Job: hold the outer rings of two bearings apart in a robot's gear housing. The bearings are angular-contact, 15 x 42 x 13 mm, back to back, in a 42 mm bore. The gap between them is 33.5 mm.

A gear case screwed to the housing presses the stack against a shoulder, and the pinion's thrust reaches 5.8 kN. Inside, a 22 mm spacer of the same length turns with the shaft at up to about 3,200 rpm. The two lengths together decide the bearing preload. The piece must slide in by hand with the bearings and come out again at a repair. It sits in oil. Quantity: 9,000 a year.

The outside is 41.9 mm in a 42 mm bore. That play lets the tube slide in with the bearings, and it does no harm, since the bearings find their own centre in the bore.

With a bore of 35 mm the wall is 3.45 mm, and the turning spacer inside has 6.5 mm of clearance all round. After 0.3 mm chamfers the end face is about 344 mm². The bearing ring's own corner, about 1 mm, leaves some 261 mm² of it in contact, so 5.8 kN of thrust presses with only 22 MPa. Soft free-cutting steel is enough, and it turns quickly.

The accurate feature is the length. Both ends are ground square to 33.5 mm, the same as the inner spacer, because a longer sleeve would overload the matched bearings and a shorter one would slacken them.

The part in OpenSCAD (millimetres):

```openscad
// Pinion sleeve.

$fn = 96;

SHIM = 0.5;  // nominal; each shim is chosen at assembly, to set a mesh or take up end play
PINION_BEARING = [15, 42, 13];  // bore, outside diameter, width
PINION_SEAT = 60;
PINION_BEARING_Z = [SHIM, PINION_SEAT - PINION_BEARING[2]];

start = SHIM + PINION_BEARING[2];
end = PINION_BEARING_Z[1];
outside = 41.9;
inside = 35;
edge = 0.3;  // chamfer of all corners

// A round piece with a bore, from z = start to z = end.
module turned(start, end, outside, inside, edge) {
    outer = outside / 2;
    inner = inside / 2;
    rotate_extrude()
        polygon([
            [inner + edge, start],
            [outer - edge, start],
            [outer, start + edge],
            [outer, end - edge],
            [outer - edge, end],
            [inner + edge, end],
            [inner, end - edge],
            [inner, start + edge]
        ]);
}

turned(start, end, outside, inside, edge);
```
